One end of a circuit board in a robot's side bay has to be tied to the aluminium plate in front of it, at a fixed distance.

Requirements:
- The gap between the board's face and the plate is 26.4 mm.
- The board is 1.6 mm thick with a 4.3 mm hole, whose centre is 7 mm from the board's edge.
- The plate is 10 mm thick, with a 4.5 mm hole on the same axis, countersunk on its far side for an M4 head.
- Board and plate are fastened at different times, so each must come off without the other.
- Pushing plugs onto the board pulls on this part with up to 50 N.
- Yearly need: four.

Since board and plate must come off separately, each gets its own screw, and the part becomes a threaded tube between them. One M4 thread runs through from end to end. An M4x20 through the plate enters by 10 mm and an M4x8 through the board by 6.4 mm, so 10 mm stays free between their tips.

I turn it from 6061 bar, 8 mm across and 26.4 mm long. The wall around the 4 mm thread is 2 mm, and the rim stays 3 mm inside the board's edge. A 50 N pull on the 35 mm² left between the spanner flats is 1.4 MPa, so the thread sets the diameter and the load doesn't. Small 0.3 mm chamfers keep the ends from cutting into the board.

If the tube were smooth and round, nothing would hold it while a screw is undone. The plate's screw sits in 10 mm of thread and the board's in only 6.4 mm, so undoing the first could turn the tube off the second. Two milled flats at mid-length, 7 mm across and 8 mm long, therefore take a spanner; they leave 1.5 mm of wall. They are set along the board's length when its screw is tightened, so that the spanner reaches them through the plate's window.

The model, in OpenSCAD:

```openscad
// Board spacer.

$fn = 96;

FRAME_Y = 108;  // from the robot's middle to the plate's inner face
BOARD_T = 1.6;
BAY_BOARD_AT = [249, -80, -115];
FLATS = 7;  // for a spanner: across
FLATS_L = 8;  // and long

SPACER_L = FRAME_Y + BAY_BOARD_AT[1] - BOARD_T;
SPACER_D = 8;
BORE_D = 4;
CHAMFER = 0.3;

// The half section of the round piece, of points [radius, z].
module half_section() {
    r = SPACER_D / 2;
    polygon([
        [BORE_D / 2, 0],
        [r - CHAMFER, 0],
        [r, CHAMFER],
        [r, SPACER_L - CHAMFER],
        [r - CHAMFER, SPACER_L],
        [BORE_D / 2, SPACER_L]
    ]);
}

module spacer() {
    difference() {
        rotate_extrude() half_section();
        for (s = [-1, 1])  // the flats, at mid-length
            translate([s * (FLATS / 2 + 1), 0, SPACER_L / 2])
                cube([2, 10, FLATS_L], center = true);
    }
}

spacer();
```
